- A black band that closes the joint between a robot's steel lower shell and its deck, round the rear half, and steadies the shell's top edge.
- Datum: underside of the deck, at the base's centre; y rearward.
- Deck: 6 mm thick, with holes for M4 x 16 screws from above at (±221, 30), (±221, 160) and (±90, 245) mm.
- Shell: 1.5 mm steel, 466 x 514 mm outside, corners R55, top edge 8.5 mm below the deck. It may be 0.5 mm out of true.
- The band starts at y -22, behind a cross wall.
- The charging hatch's frame has two upright fingers, 20 x 5 mm, centred at (±112, 242.5), ending 5 mm below the deck. The band steadies them when the 60 kg robot docks at 50 mm/s.
- An air filter reaches to y 231.
- 100 a year.

I rout the band from 10 mm black ABS plate, so it needs no mould and no paint. It lies underside up, which puts the step and the pockets in one set-up.

The upper 8 mm follows the shell's outline and shows as the black line, with 0.5 mm left to the steel edge. The lower 2 mm is set in by 2 mm, the shell's thickness plus 0.5 mm of play, and drops inside the shell. That spigot keeps the top edge from being pushed inward.

The band is 22 mm wide, so its inner edge at y 235 stays 4 mm clear of the filter. Six M4 threads run right through, and the screws fill all 10 mm.

Each finger gets a pocket 28 x 6 mm and 6 mm deep. A finger enters 5 mm, with 0.5 mm before and behind it and 1 mm above, so it finds its way in as the band is lowered and then leans on the plastic.

CAD program (FreeCAD, mm):

```python
"""Base band. z = 0 is its upper face."""

import FreeCAD as App
import Part
from FreeCAD import Vector

SIDES = (1, -1)  # the robot's left (+x) and right; its front is -y
SHELL_PLAY = 0.5  # against a rolled and welded shell
BASE_W, BASE_L, CORNER = 466, 514, 55
SKIN = 1.5
SLOT_Y = -22
LINER_T, LINER_EDGE, BAND_W = 10, 8, 22  # the black plates show 8 of their 10; the rest spigots into the shell
PANEL_T = 12
PORTAL_T = 5
FINGER_X = 112
FINGER_POCKET = (28, 6, 6)


def both(*points):
    """The points and their mirror images across the middle plane."""
    return [(side * x, y) for x, y in points for side in SIDES]


BAND_SCREWS = both(((BASE_W - BAND_W) / 2 - 1, 30), ((BASE_W - BAND_W) / 2 - 1, 160), (90, (BASE_L - BAND_W) / 2 - 1))
PORTAL_Y = BASE_L / 2 - PANEL_T - PORTAL_T
FINGERS = both((FINGER_X, PORTAL_Y + PORTAL_T / 2))


def base_plate(inset, thickness):
    """The base's plan behind SLOT_Y, from z = 0 down, with its rear corners rounded."""
    x, y = BASE_W / 2 - inset, BASE_L / 2 - inset
    plate = Part.makeBox(2 * x, y - SLOT_Y, thickness, Vector(-x, SLOT_Y, -thickness))
    corners = [
        e for e in plate.Edges
        if abs(abs(e.CenterOfMass.x) - x) < 1e-4 and abs(e.CenterOfMass.y - y) < 1e-4
    ]
    return plate.makeFillet(CORNER - inset, corners)


def slot(length, width, height, position):
    r = width / 2
    x = length / 2 - r
    outline = Part.Wire([
        Part.LineSegment(Vector(-x, -r, 0), Vector(x, -r, 0)).toShape(),
        Part.Arc(Vector(x, -r, 0), Vector(x + r, 0, 0), Vector(x, r, 0)).toShape(),
        Part.LineSegment(Vector(x, r, 0), Vector(-x, r, 0)).toShape(),
        Part.Arc(Vector(-x, r, 0), Vector(-x - r, 0, 0), Vector(-x, -r, 0)).toShape(),
    ])
    return Part.Face(outline).extrude(Vector(0, 0, height)).translated(position)


band = base_plate(0, LINER_EDGE).fuse(base_plate(SKIN + SHELL_PLAY, LINER_T)).removeSplitter()
band = band.cut(base_plate(BAND_W, LINER_T))

for x, y in BAND_SCREWS:
    band = band.cut(Part.makeCylinder(2, LINER_T + 2, Vector(x, y, -LINER_T - 1)))

for x, y in FINGERS:
    band = band.cut(slot(*FINGER_POCKET, Vector(x, y, -LINER_T)))

result = band.removeSplitter()
Part.show(result)
```
